The top platform of a small tracked teaching robot. Operators bolt their battery, boards and sensors to it.

Datum: centre of the platform, x forward, y left.
- Rests on four supports and is held by eight M3 screws from above, at x = ±69 and ±99, y = ±94.
- A stiff rail under each screw line carries the chassis's lengthwise bending.
- The platform alone joins the left and right halves of the chassis. Each half stands on its track, with the wheels centred on y = ±130.
- Payload 50 N, anywhere between the rails.
- Mounting area of at least 260 x 160 mm, clear of those screws' heads (5.5 mm in diameter), for boards on M3 screws with varied hole spacings.
- Six-core leads from four motors come up from below near the centre line, at the middle and toward each end.
- Brackets beyond x = ±155 must stay uncovered; the tracks begin at y = ±110.
- Dry indoor use, handled often.
- 500 a year.

The platform has to span 188 mm between rails and offer many fixing points. A flat sheet does both. At 500 a year, laser cutting makes any hole pattern without tooling, and anodising protects 5052 aluminium from handling.

With 50 N at mid-span shared along the length, 2 mm sheet sags about 50 × 188³ / (48 × 70,000 × 197) = 0.5 mm between the screw lines. The wheels stand 36 mm outside those lines, so each side also bends its edge of the sheet with 25 × 36 = 900 N·mm. That adds 900 × 188² / (8 × 70,000 × 197) = 0.3 mm, which makes 0.8 mm.

A load on one spot bends mostly the sheet near it. Even if only 60 mm of the length carried it, the sag would be 0.8 × 296 / 60 = about 4 mm and the stress 25 × 130 × 6 / (60 × 2²) = 81 MPa, against a yield of about 190 MPa. The sheet springs back, so nothing thicker is needed for strength.

The outline is 296 x 204 mm with 10 mm corners. It ends short of the brackets and tracks, and leaves 182 mm between the screw heads.

All M3 holes are 3.6 mm, which forgives small errors in the frame. Rows of holes suit fixed patterns. Slots across the ends, across the deck and diagonally in the corners take boards whose spacing doesn't match. Three 14 mm holes on the centre line, at x = -85.5, 0 and 88, pass the leads.

The model, in CadQuery:

```python
"""Deck."""

import cadquery as cq

SHEET = 2.0  # thickness
TAB_XS = (84.0, 178.0)
TAB_HOLE_PITCH, TAB_HOLE_Y = 30.0, 94.0
DECK_L, DECK_W, DECK_CORNER, DECK_HOLE = 296.0, 204.0, 10.0, 3.6
CABLE_HOLE, CABLE_XS = 14.0, (-85.5, 0.0, 88.0)
END_X, END_SLOT_L = 138.0, 116.0
CORNER_SLOT_AT, CORNER_SLOT_L = (126.5, 82.0), 30.0
CROSS_SLOT_Y, CROSS_SLOT_L = 54.0, 40.0
ROW_XS = (TAB_XS[0] - TAB_HOLE_PITCH / 2, TAB_XS[0] + TAB_HOLE_PITCH / 2)
ROW_YS = (82.0, 70.0, 58.0)
MOUNT_HOLES = ((-124, 36), (-102, 14), (-69, 36), (-69, 14), (0, 16), (0, 57), (69, 17.5), (107, 17.5))  # each on both sides

holes = [*MOUNT_HOLES, *[(end * x, TAB_HOLE_Y) for end in (-1, 1) for x in (*ROW_XS, END_X)]]
holes += [(-x, y) for x in ROW_XS for y in ROW_YS] + [(x, ROW_YS[0]) for x in ROW_XS]

deck = (
    cq.Workplane("XY")
    .rect(DECK_L, DECK_W)
    .extrude(SHEET)
    .edges("|Z")
    .fillet(DECK_CORNER)
    .faces(">Z")
    .workplane(origin=(0, 0, SHEET))
    .pushPoints([(x, 0) for x in CABLE_XS])
    .hole(CABLE_HOLE)
    .pushPoints([(x, side * y) for x, y in holes for side in (-1, 1)])
    .hole(DECK_HOLE)
    .pushPoints([(-END_X, 0), (END_X, 0)])
    .slot2D(END_SLOT_L, DECK_HOLE, 90)
    .cutThruAll()
    .pushPoints([(x, side * CROSS_SLOT_Y) for x in ROW_XS for side in (-1, 1)])
    .slot2D(CROSS_SLOT_L, DECK_HOLE, 90)
    .cutThruAll()
)

for end in (-1, 1):
    for side in (-1, 1):
        deck = deck.cut(
            cq.Workplane("XY")
            .center(end * CORNER_SLOT_AT[0], side * CORNER_SLOT_AT[1])
            .slot2D(CORNER_SLOT_L, DECK_HOLE, -45 * end * side)
            .extrude(SHEET)
        )

result = deck
```
